Eight of these press the lower run of a cleaning robot's track belts onto the glass, 1,600 a year in all.

- Belt: HTD 8M, teeth inward, 90 mm wide. A guide rib 8 mm wide and 5 mm high runs along its middle.
- Axle: fixed, with 8 mm journals outside two shoulders that stand 46 mm apart, centred on the rib.
- Side plates of the bogie: 64 mm apart inside, centred likewise.
- Spacers: one on each journal, 12 mm across and 1.9 mm long, between the bearing's inner ring and the side plate. They keep the bearings from creeping outward when heat eases their fit.
- The next roller's axis is 74 mm away.
- Load: up to 172 N. Speed: the belt runs at 40 m/min.
- The belt must lie flat and quiet, and the rollers must help to keep it from walking off sideways.
- Rain, wash water, dust.

A plain roller would bump along the tips of the belt's teeth, so this one is a small pulley. Eighteen grooves at 8 mm pitch give 44.4 mm across, which leaves 29.6 mm to the next roller. It turns at 40,000 / 144 = 278 rpm.

Each groove is 5.4 mm wide and 3.6 mm deep, with lips of R0.9 that let the teeth roll in. A slot 9 mm wide and 6 mm deep takes the rib and guides the belt.

Two sealed 608 bearings fit the journals. Their seats are 7 mm deep from each end, so they meet the axle's shoulders and make the roller 60 mm wide, with 2 mm free on each side. The seats are bored 0.09 mm under size for a press fit in soft plastic. An 18 mm bore between them leaves shoulders for the outer rings.

Acetal runs wet without rust. The walls are 7 mm and more, which would sink if moulded, so I turn the blank, then drill and mill the grooves.

CAD program (FreeCAD, mm):

```python
"""Roller."""

import math
import FreeCAD as App
import Part
from FreeCAD import Vector

BEARINGS = {"608": (8, 22, 7)}  # ISO 15, sealed
SOFT_GRIP = 0.09
LEAD = 0.5  # lead-in chamfer
PITCH = 8
ROLLER_TEETH = 18
CORD = 0.7
GROOVE_D, GROOVE_DEEP, GROOVE_TIP = 5.4, 3.6, 0.9  # width and depth of the groove for the belt's tooth, and the radius of its lips
RIB_SLOT_W = 9
RIB_SLOT_H = 6
ROLLER_R = ROLLER_TEETH * PITCH / math.tau - CORD
ROLLER_W = 60
ROLLER_BORE = 18

AXIS = Vector(0, 0, 1)


def spin(profile):
    """Revolves a profile of (diameter, z) about z."""
    points = [Vector(d / 2, 0, z) for d, z in profile]
    return Part.Face(Part.makePolygon(points + points[:1])).revolve(Vector(), AXIS, 360)


def bore(z, *steps, lead=LEAD):
    """A stepped bore right through, with a chamfer at both mouths."""
    profile = [(0, z), (steps[0][0] + 2 * lead, z)]
    for k, (d, end) in enumerate(steps):
        profile += [(d, z + lead * (k == 0)), (d, end - lead * (k == len(steps) - 1))]
        z = end
    return spin([*profile, (steps[-1][0] + 2 * lead, z), (0, z)])


def groove_lip(radius):
    """The centre of the radius that leads from the rim into the groove on +x, on its +y side."""
    floor, lip, apart = radius - GROOVE_DEEP + GROOVE_D / 2, radius - GROOVE_TIP, GROOVE_D / 2 + GROOVE_TIP
    x = (floor**2 + lip**2 - apart**2) / (2 * floor)
    return Vector(x, math.sqrt(lip**2 - x**2), 0)


def toothed_rim(radius, teeth, width):
    """HTD 8M: round grooves with rounded lips."""
    middle, lip = Vector(radius - GROOVE_DEEP + GROOVE_D / 2, 0, 0), groove_lip(radius)
    flank = middle + (lip - middle).normalize() * (GROOVE_D / 2)
    land = lip * (radius / lip.Length)
    tip = lip + (flank + land - lip * 2).normalize() * GROOVE_TIP
    flank_2, land_2, tip_2 = (Vector(p.x, -p.y, 0) for p in (flank, land, tip))

    step = 360 / teeth
    turn = App.Rotation(AXIS, step)
    half_turn = App.Rotation(AXIS, step / 2)
    tooth = [
        Part.Arc(land_2, tip_2, flank_2).toShape(),
        Part.Arc(flank_2, Vector(radius - GROOVE_DEEP, 0, 0), flank).toShape(),
        Part.Arc(flank, tip, land).toShape(),
        Part.Arc(land, half_turn.multVec(Vector(radius, 0, 0)), turn.multVec(land_2)).toShape(),
    ]
    outline = Part.Wire([edge.rotated(Vector(), AXIS, k * step) for k in range(teeth) for edge in tooth])
    return Part.Face(outline).translated(Vector(0, 0, -width / 2)).extrude(Vector(0, 0, width))


def rib_slot(radius):
    """The slot for the belt's guide rib."""
    low, high = radius - RIB_SLOT_H, radius + 1
    return spin([(2 * low, -RIB_SLOT_W / 2), (2 * high, -RIB_SLOT_W / 2),
                 (2 * high, RIB_SLOT_W / 2), (2 * low, RIB_SLOT_W / 2)])


def bearing_seats(name, width, through):
    _, outside, deep = BEARINGS[name]
    return bore(-width / 2, (outside - SOFT_GRIP, deep - width / 2), (through, width / 2 - deep), (outside - SOFT_GRIP, width / 2))


def make_roller():
    roller = toothed_rim(ROLLER_R, ROLLER_TEETH, ROLLER_W)
    roller = roller.cut(rib_slot(ROLLER_R))
    return roller.cut(bearing_seats("608", ROLLER_W, ROLLER_BORE))


result = make_roller()
Part.show(result)
```
